- Tyre for the driven wheel of a small indoor robot car. Datum: the wheel's middle plane and axis.
- The axle is 33 mm above the floor, which fixes the outside diameter.
- Rim: two seats of 50.6 mm diameter, from 9.9 to 12.25 mm each side of the middle. Between them a band stands 0.7 mm proud.
- A screw head passes 14.6 mm inboard of the middle plane.
- Load: 3 N on the floor, and up to 2.4 N of drive at the tread.
- Smooth dry floors and edges of 2 mm. Customers fit it by hand, without glue.
- Quantity: 40,000 a year.

Holding 2.4 N of drive on 3 N of load needs a friction of 0.8, so the tyre is natural rubber. It is pressed in a heated mould, with segments that open outward to free the tread, and stripped off its core.

It is 66 mm in diameter and 26 mm wide, which leaves 1.6 mm to the screw head. The tyre is hollow, with 2 mm of rubber under the tread, so that it gives under a light car. The tread drops 1 mm from crown to edges.

The beads are moulded to 49.4 mm and stretch 1.2 mm, or 2.4 %, over the rim. That holds them without glue and still lets a hand fit them. They sit 0.2 mm outside the rim's band, which keeps the tyre from creeping sideways.

Five grooves round the tread and 24 wavy ones across it, about 0.8 mm deep, cut it into blocks.

The model, in CadQuery:

```python
"""Tyre."""

import cadquery as cq

WHEEL_D = 66
WHEEL_W = 26
TREAD_DEEP, TREAD_PITCHES, TREAD_ROW, TREAD_GROOVE, CROWN_DROP = 0.8, 24, 3.9, 1, 1
TYRE_WALL = 2  # under the tread; the tyre is hollow
RIM_D = 50.6
RIM_W = 24.5
BEAD_W, BEAD_STRETCH = 2.5, 1.2


def turned(points):
    """Revolves a section of (radius, z) corners about z."""
    return cq.Workplane("XZ").polyline(points).close().revolve(360, (0, 0, 0), (0, 1, 0))


def tyre_body(inset, side_inset):
    """The crowned outside of the tyre, or a body that far within it."""
    r, w = WHEEL_D / 2 - inset, WHEEL_W / 2 - side_inset
    crown = [(r - CROWN_DROP * (z / w) ** 2, z) for z in (w, *[k * TREAD_ROW for k in (2, 1, 0, -1, -2)], -w)]  # one slope for each row of blocks
    body = turned([*crown, (RIM_D / 2 - 1, -w), (RIM_D / 2 - 1, w)])
    # the shoulders are the next circles out from the bore
    return body.edges(cq.selectors.RadiusNthSelector(1)).fillet(max(2.6 - inset, 1))


r, w = WHEEL_D / 2, WHEEL_W / 2
wave = [(-w - 1, -1.3), (-2 * TREAD_ROW, -0.8), (-TREAD_ROW, 0.9), (0, -0.1), (TREAD_ROW, 0.9), (2 * TREAD_ROW, -0.8), (w + 1, -1.3)]
carcass = tyre_body(TREAD_DEEP, 0.4)

# one wavy groove across the tread
groove = (
    cq.Workplane("YZ")
    .workplane(offset=r - 4)
    .polyline([(y + 0.65, z) for z, y in wave] + [(y - 0.65, z) for z, y in wave[::-1]])
    .close()
    .extrude(5)
    .cut(carcass)
)
grooves = (
    cq.Workplane("XY")
    .polarArray(0, 180 / TREAD_PITCHES, 360, TREAD_PITCHES)
    .eachpoint(groove.val())
)

rings = (
    cq.Workplane("XZ")
    .pushPoints([(r, k * TREAD_ROW) for k in (-2, -1, 0, 1, 2)])
    .rect(4, TREAD_GROOVE)
    .revolve(360, (0, 0, 0), (0, 1, 0))
    .cut(tyre_body(TREAD_DEEP - 0.1, 0.4))
)

bead = (RIM_D - BEAD_STRETCH) / 2
rim_seat = turned([(0, w), (bead + 2.5, w), (bead, RIM_W / 2 - 0.2), (bead, 0.2 - RIM_W / 2), (bead + 2.5, -w), (0, -w)])

result = (
    tyre_body(0, 0)
    .cut(rings)
    .cut(tyre_body(TREAD_DEEP + TYRE_WALL, BEAD_W + 0.4))
    .cut(rim_seat)
    .cut(grooves)
)
```
